- The handle, rear cover and lock of a small aircraft's slide-in battery pack.
- Measure x aft from the middle of the pack's inner end, z up.
- The battery case ends at x 21.5 in two ears, 39.6 mm across in all. A 0.8 mm circuit board, 39.6 x 8 mm, lies against it and must be clamped. Screws of 1.4 mm come from the front at y ±18 and reach x 25.3.
- Two wires loop behind the board to x 26.3, up to z 5.7.
- The aircraft's floor plate stops the pack at x 18.5. A notch in the middle of its edge, 13.6 mm wide, runs forward to x 15.9. Below the plate stand two fixed catches with front faces at x 18.15, tops at z -7.45, from y 4.5 to 6.8 on each side. A thumb can press in the 9 mm between them.
- A 20 N pull must not free the pack; a press of 12 N at most must. It clicks in by itself, thousands of times.
- 400,000 a year.

The lock has to spring thousands of times and the cover has to be stiff, so I mould both in one ABS piece. It is an oval 43 x 15 mm and 12 mm deep, enough to grip and to clear the wires. Its shell is 0.9 to 1.2 mm thick.

Two slits free a tongue 13 mm wide in the underside. It reaches 2.2 mm ahead of the rim and carries a barb with a ramp in front and a square back. The back stands 0.25 mm ahead of the catches, so it always drops in. It overlaps them by 0.6 mm in height and 1.8 mm in width on each side: 20 N gives 9 MPa.

ABS that flexes thousands of times is best kept to a strain of about 1.1 %, and cracks start in sharp corners. So the slits run to x 27 and end round, with a radius of 0.35 mm. From slit end to the barb's back is 9.1 mm. Lifting it 0.6 mm strains the root by 1.5 x 1.0 x 0.6 / 9.1² = 1.1 %. A rigid root would need about 6 N; the shell yields too, so I expect less. Slits 1.5 mm shorter would give 1.5 x 1.0 x 0.6 / 7.6² = 1.6 %, and about 10 N with a rigid root. Force and life are to be tested.

Bosses at y ±18 press the board against the case and take the screws in 1.1 mm pilot holes.

The model, in FreeCAD:

```python
"""Cartridge cap."""

import math
import FreeCAD as App
import Part
from FreeCAD import Vector

DRAFT = 1.0
SLOPE = math.tan(math.radians(DRAFT))
POST_D = 3
PILOT_D = 1.1
SHELL = 0.95
CASE_L = 21.5
CAP_W, CAP_H, CAP_L, CAP_AT = 43, 15, 12, 18.5
EAR_Y = 18
LATCH_W = 13
LATCH_SLIT = 1
LATCH_ROOT = 8.5  # long enough to keep the root's strain to 1.1 %
SLIT_R = 0.35  # rounds the slits' ends, where cracks would start
LATCH_NOSE = 2.2
LATCH_BARB = 0.55
BARB_RAMP, BARB_LAND = 1.3, 0.3
BARB_AT = CAP_AT - LATCH_NOSE + BARB_RAMP + BARB_LAND  # its square holding face
BOARD_T = 0.8


def oval(x, wall=0.0):
    """The cap's section at x."""
    less = (x - CAP_AT) * SLOPE * 1.5
    a = CAP_W / 2 - less - 1.25 * wall
    b = CAP_H / 2 - less - 1.05 * wall
    return Part.Wire(Part.Ellipse(Vector(x, a, 0), Vector(x, 0, b), Vector(x, 0, 0)).toShape())


def cap_body(wall=0.0):
    """The cap as a solid, as long as its latch; with wall, the room in it."""
    end = CAP_AT + CAP_L - 1.2 * wall
    return Part.makeLoft([oval(CAP_AT - LATCH_NOSE - wall, wall), oval(end - 0.6 + 0.4 * wall, wall), oval(end, 0.75 * wall + 0.45)], True, True)


def latch_slits():
    length = LATCH_ROOT + 3
    x0 = CAP_AT + (LATCH_ROOT - 3) / 2 - length / 2
    x1 = x0 + length
    z = -0.4 - CAP_H / 2
    wide = (LATCH_SLIT + 0.2) / 2
    narrow = wide - length * SLOPE
    slits = []
    for way in (1, -1):
        y = way * (LATCH_W + LATCH_SLIT) / 2
        plan = Part.makePolygon([
            Vector(x0, y - wide, z),
            Vector(x1, y - narrow, z),
            Vector(x1, y + narrow, z),
            Vector(x0, y + wide, z),
            Vector(x0, y - wide, z),
        ])
        slit = Part.Face(plan).extrude(Vector(0, 0, 2.4))
        ends = [e for e in slit.Edges if e.BoundBox.ZLength > 2 and e.CenterOfMass.x > x1 - 0.01]
        slits.append(slit.makeFillet(SLIT_R, ends))
    return slits


def slot(x, y, width, height):
    """A slot across the cap's axis, long in y."""
    r = height / 2
    c = width / 2 - r
    a, b = Vector(x, y - c, -r), Vector(x, y + c, -r)
    d, e = Vector(x, y + c, r), Vector(x, y - c, r)
    return Part.Wire([
        Part.LineSegment(a, b).toShape(),
        Part.Arc(b, Vector(x, y + c + r, 0), d).toShape(),
        Part.LineSegment(d, e).toShape(),
        Part.Arc(e, Vector(x, y - c - r, 0), a).toShape(),
    ])


def make_cartridge_cap():
    nose, under, seat = CAP_AT - LATCH_NOSE, -CAP_H / 2, CASE_L + BOARD_T
    rim = Part.makeBox(6, CAP_W + 2, CAP_H + 2, Vector(CAP_AT - 6, -CAP_W / 2 - 1, -CAP_H / 2 - 1))
    rim = rim.cut(Part.makeBox(6, LATCH_W, CAP_H / 2, Vector(CAP_AT - 6, -LATCH_W / 2, under - CAP_H / 4)))
    rim = rim.multiFuse(latch_slits())

    # The latch's barb: its ramp clicks in, and its square back locks until a thumb presses it
    half = LATCH_W / 2 - 0.2
    points = [(nose, under + 0.6), (nose, under + 0.3), (nose + BARB_RAMP, under - LATCH_BARB), (BARB_AT, under - LATCH_BARB), (BARB_AT, under + 0.6)]
    profile = Part.makePolygon([Vector(x, -half, z) for x, z in points + points[:1]])
    barb = Part.Face(profile).extrude(Vector(0, 2 * half, 0))
    cap = cap_body().fuse(barb).removeSplitter()
    cap = cap.cut(cap_body(SHELL))
    cap = cap.cut(rim)

    # Screw bosses, tied to the ends of the oval
    for way in (1, -1):
        sections = []
        for x, grow in ((seat, -0.1), (CAP_AT + CAP_L - 0.9, 0)):
            sections.append(slot(x, way * (EAR_Y + 0.4 - grow * 2.5), POST_D + 1.2, POST_D + 2 * grow + 0.2))
        cap = cap.fuse(Part.makeLoft(sections, True))
        cap = cap.cut(Part.makeCylinder(PILOT_D / 2, 4.4, Vector(seat, way * EAR_Y, 0), Vector(1, 0, 0)))
    return cap


result = make_cartridge_cap()
Part.show(result)
```
